A hydraulic cylinder balances the weight of a robot's arm by pulling. This rod joins its piston to the eye on the arm.

- Distance from the piston's seat to the eye's face: 465 mm.
- Both neighbours have a blind M20 thread on the axis. The piston also has a socket Ø40.1, 5 deep.
- The rod slides through a gland with bore 40.1, a rod seal 40 × 50 × 10 and a wiper 40 × 50 × 7. Stroke 168 mm.
- Pull: 43 kN in service, 72 kN when the safety disc bursts. It is never pushed.
- Indoors, dusty, under a bellows. The seals must last through constant short strokes.
- Needed: 400 a year.

Seals set the diameter and the surface: Ø40, ground and hard-chromed, so that dust and short strokes don't score it. C45 ground bar is strong enough, because the rod is only ever pulled. Round the end threads its section is still 942 mm², which at 43 kN gives 46 MPa.

Each end has an M20 thread 34 mm deep for a stud, so the rod keeps its full diameter from end to end and the seals can pass over either end. The stud is the weakest link. Its 245 mm² sees 176 MPa in service and 294 MPa at the bursting pressure, well below the 640 MPa yield of class 8.8.

Both ends are chamfered 1.5 mm deep over 2.6 mm of length. That slope spreads the seal lips instead of cutting them when the rod is pushed through.

CAD program (FreeCAD, mm):

```python
"""Piston rod."""

import math
import FreeCAD as App
import Part
from FreeCAD import Vector

PITCH = {20: 2.5}
LEAD_SLOPE, POINT_SLOPE = math.tan(math.radians(60)), math.tan(math.radians(59))  # of a lead-in for a seal, and of a drill's point


def tapped(at, inward, m, thread):
    """Threads are drawn at their major diameter; blind holes end in the drill's point."""
    r = (m - PITCH[m]) / 2
    depth = thread + 3 * PITCH[m]
    return [
        Part.makeCylinder(m / 2, thread, at, inward),
        Part.makeCylinder(r, depth, at, inward),
        Part.makeCone(r, 0, r / POINT_SLOPE, at + inward * depth, inward),
    ]


ROD = 465
D = 40
lead = (1.5, 1.5 * LEAD_SLOPE)  # the depth and length of the chamfer at each end

up, down = Vector(0, 0, 1), Vector(0, 0, -1)

part = Part.makeCylinder(D / 2, ROD - 2 * lead[1], Vector(0, 0, lead[1]))
part = part.multiFuse([
    Part.makeCone(D / 2 - lead[0], D / 2, lead[1]),
    Part.makeCone(D / 2, D / 2 - lead[0], lead[1], Vector(0, 0, ROD - lead[1])),
]).removeSplitter()

for tool in tapped(Vector(0, 0, 0), up, 20, 34) + tapped(Vector(0, 0, ROD), down, 20, 34):
    part = part.cut(tool)

result = part.removeSplitter()
Part.show(result)
```
